A light cabinet door has a mitred frame of 30 mm aluminium profile, 323 x 544 mm outside. This part fills the frame. The profile's inner faces have a groove 1.8 mm wide and 6 mm deep all round, and the frame is closed round the part during assembly.

The door is opened by a snap-in pull, centred 70 mm from the door's middle toward the free edge. Its body is 40 x 116 mm, its rim 48 x 124 mm, and barbs catch behind the sheet. A magnetic catch takes about 50 N at the pull to open. An earth stud will be welded to the back before coating. The cabinet stands indoors. Two doors a machine and 40 machines make 80 a year.

The groove decides the thickness. Steel of 1.5 mm with 0.07 mm of powder on each face comes to 1.64 mm and slides into 1.8 mm; a 2 mm sheet would not go in.

Between the groove bottoms there are 275 x 496 mm. The panel is cut to 274 x 495 mm, so it sits 5.5 mm deep on each side and cannot hold the mitres open. No screws or glue are needed, because the closed frame traps it.

The window for the pull is 40.5 x 116.5 mm: 0.25 mm of play round the body, while the rim covers the cut edge by nearly 4 mm. Steel takes the welded earth stud and bears the 50 N pull at the barbs. The panel is laser-cut flat, without bends, and powder coated after welding.

CAD program (build123d, mm):

```python
"""Short door panel."""

from build123d import *

BOTTOM = 90
DECK = 900
CELL = 45
HALF = CELL / 2
RAIL_Z = (BOTTOM + HALF, DECK - HALF)
DRAWER_RAIL_Z = 707.5
PANEL = 1.5
SASH = 30
SASH_GROOVE = 6
GAP = 3
DOOR_W = 323
SHORT_DOOR = DRAWER_RAIL_Z - RAIL_Z[0] - CELL - 2 * GAP
PULL_W, PULL_H, PULL_RIM, PULL_X = 48, 124, 6, 70
height = SHORT_DOOR

margin = 2 * (SASH - SASH_GROOVE) + 1
with BuildPart() as panel:
    with BuildSketch():
        Rectangle(DOOR_W - margin, height - margin)
        with Locations((PULL_X, 0)):
            Rectangle(PULL_W - 2 * PULL_RIM + 4.5, PULL_H - 2 * PULL_RIM + 4.5, mode=Mode.SUBTRACT)
    extrude(amount=-PANEL)

result = panel.part
```
